A wheelchair's battery is carried indoors to be charged, and this part is the lower half of its case. From the middle of its underside, which stands on a steel tray, with x to the rider's left and y rearward: the lithium pack, 144 × 78 × 104 mm and 2.3 kg, is centred at x = −8 and starts 14.5 mm up, with a foam band 2 mm thick and 20 mm wide round it, 2.5 mm above its lower end. A plug of 19 × 53 mm passes through the floor at (40, 16); its flange of 23 × 57 mm is glued onto the floor from inside, and reaches 14.2 mm up. The lid joins 72 mm up, with a lip reaching 4 mm down inside. The case drops through an opening of 186 × 104 mm, with a notch 28 mm wide at the rear for a latch. Behind it, on the centre line, a sprung latch pin of 5 mm points forward, its axis 10 mm up and its tip 51.5 mm from the middle; it must hold the battery down. Splash, drops and 40 A; 2,000 a year.

Lithium cells call for a flame-retardant case and carrying by hand for a tough one; PC-ABS V0 is both. Injection moulding forms ribs, latch and plug opening together.

The tub is 184 × 102 mm at the seam with 2.5 mm walls, and narrows by 1 degree downward, which also guides it into the opening. The wall is cut back by half at the top, where the lid's lip laps in.

Ribs on the floor stand round the pack and squeeze its foam band from 2 to about 1.4 mm, so the pack is held sideways without hard contact. Their tops open as a funnel for assembly.

At the rear foot a toe, 22 mm wide and 7.2 mm high, sticks out by 5 mm. Its sloped underside pushes the pin back on the way down. The pin then springs out over it, with 0.3 mm to spare and about 3 mm of overlap. The toe is an undercut and costs the mould one slide, cheaper than a separate catch.

CAD program (build123d, mm):

```python
"""Battery tub. z = 0 is the seam with the lid, 72 above the middle of the underside; x runs to the rider's left, y rearward."""

import math
from build123d import *

def polar(radius, angle, about=(0, 0)):
    return about[0] + radius * math.cos(math.radians(angle)), about[1] + radius * math.sin(math.radians(angle))


SIDES = {1: "left", -1: "right"}
WALL, DRAFT = 2.5, 1.5  # mouldings
SQUEEZED = 0.7
RAIL = 30
RAIL_Z = 125
RAIL_TOP = RAIL_Z + RAIL / 2
BATTERY = (184, 102)
BATTERY_SEAM = 215
TRAY_T = 3
BATTERY_CORNER = 17
PACK, PACK_X, PACK_FLOOR = (144, 78, 104), -8, 14.5  # six nested rows of seven 18650 cells in holders, beside their protection board
PACK_BAND = (2, 20, 2.5)
BATTERY_LAP = (1.25, 4)
PLUG = (14, 48)
PLUG_AT = (40, 16)
TOE = (22, 5, 7.2)


def outline(corners, inset=0.0):
    """A face through corners (x, y, radius), set in all round by inset."""
    corners = [(*c, 0)[:3] for c in corners]
    if sum(a[0] * b[1] - b[0] * a[1] for a, b in zip(corners, corners[1:] + corners[:1])) < 0:
        corners = corners[::-1]
    points, arcs = [Vector(c[0], c[1]) for c in corners], []
    for k, p in enumerate(points):
        u, v = (p - points[k - 1]).normalized(), (points[(k + 1) % len(points)] - p).normalized()
        turn = math.atan2(u.cross(v).Z, u.dot(v))
        tip = p + Vector(-u.Y - v.Y, u.X + v.X) * (inset / (1 + u.dot(v)))
        r = corners[k][2] and max(corners[k][2] - inset * math.copysign(1, turn), min(corners[k][2], 2))
        leg = r * math.tan(abs(turn) / 2)
        arcs.append((tip - u * leg, tip + (v - u).normalized() * (r / math.cos(turn / 2) - r), tip + v * leg))
    edges = []
    for (a, b, c), following in zip(arcs, arcs[1:] + arcs[:1]):
        if (a - c).length > 1e-6:
            edges.append(Edge.make_three_point_arc(a, b, c))
        if (following[0] - c).length > 1e-6:
            edges.append(Edge.make_line(c, following[0]))
    return Face(Wire(edges))


def oblong(x0, x1, y0, y1, r=0):
    return [(x0, y0, r), (x1, y0, r), (x1, y1, r), (x0, y1, r)]


def centred(w, h, r=0, at=(0, 0)):
    return oblong(at[0] - w / 2, at[0] + w / 2, at[1] - h / 2, at[1] + h / 2, r)


def drafted(corners, z0, z1, inset=0.0, draft=DRAFT, edge=0.0):
    """An outline drawn from z0 to z1, narrowing by the draft, its far edge rounded."""
    face = outline(corners, inset).moved(Pos(0, 0, z0))
    face = face if face.normal_at().Z * (z1 - z0) > 0 else -face
    solid = Solid.extrude_taper(face, (0, 0, z1 - z0), draft) if draft else Solid.extrude(face, (0, 0, z1 - z0))
    return solid.fillet(edge, solid.faces().sort_by(Axis.Z)[-1 if z1 > z0 else 0].edges()) if edge else solid


def rib(a, b, root, z0, z1, draft=1.5):
    angle = math.degrees(math.atan2(b[1] - a[1], b[0] - a[0]))
    return drafted([polar(root / 2, angle + turn, end) for end, turn in ((a, -90), (b, -90), (b, 90), (a, 90))], z0, z1, draft=draft)


TUB_FLOOR = RAIL_TOP + TRAY_T - BATTERY_SEAM


def battery_tub_body():
    """Its toe pushes the latch's pin aside on the way down, and then lies under it."""
    (w, reach, h), foot = TOE, BATTERY[1] / 2 + TUB_FLOOR * math.tan(math.radians(1))
    ramp = outline([(0, TUB_FLOOR), (foot - 0.5, TUB_FLOOR), (foot + reach + 2, TUB_FLOOR + h + 1), (0, TUB_FLOOR + h + 1)])
    with BuildPart() as body:
        add(drafted(centred(w, 2 * reach, 1, (0, foot)), TUB_FLOOR + h, TUB_FLOOR))
        extrude(Plane.YZ * ramp, amount=w, both=True, mode=Mode.INTERSECT)
        add(drafted(centred(*BATTERY, BATTERY_CORNER), 0, TUB_FLOOR, draft=1, edge=4))
    return body.part


PACK_Z = (TUB_FLOOR + PACK_FLOOR, TUB_FLOOR + PACK_FLOOR + PACK[2])


def pack_ribs(lines, root, end):
    """Ribs from the floor or the roof at root, which stand round the pack's end and its band of foam; a funnel leads it in."""
    t, w, start = PACK_BAND
    way, gap, pack = math.copysign(1, root - end), SQUEEZED * t + 0.1, centred(*PACK[:2], 4, (PACK_X, 0))
    mouth = end - way * (start + w + 4)
    with BuildPart() as ribs:
        add([rib(a, b, 2.2, root, mouth, 0.5) for a, b in lines])
        add([drafted(pack, mouth, end if way < 0 else root, -gap, 0.5), drafted(pack, mouth, mouth + 4 * way, -gap - 1.8, 25)], mode=Mode.SUBTRACT)
    return ribs.solids()


(x, y), (lap, deep) = (size / 2 for size in BATTERY), BATTERY_LAP
lines = [*(((u, -y), (u, y)) for u in (-66, -33, 0)), ((57, -y), (57, 0)), ((57, 34), (57, y)), *(((u, 26 * s), (v, 26 * s)) for u, v in ((-x, -74), (62, x)) for s in SIDES)]
with BuildPart() as tub:
    add(battery_tub_body())
    add(drafted(centred(*BATTERY, BATTERY_CORNER), 0, TUB_FLOOR + WALL, WALL, 1, 1.5).cut(*pack_ribs(lines, TUB_FLOOR, PACK_Z[0])), mode=Mode.SUBTRACT)
    add(drafted(centred(*BATTERY, BATTERY_CORNER), 0, -deep - 0.2, lap, 1), mode=Mode.SUBTRACT)
    add(drafted(centred(*PLUG, 1, PLUG_AT), TUB_FLOOR - 1, TUB_FLOOR + WALL + 1, -2.6, 0), mode=Mode.SUBTRACT)

result = tub.part
```
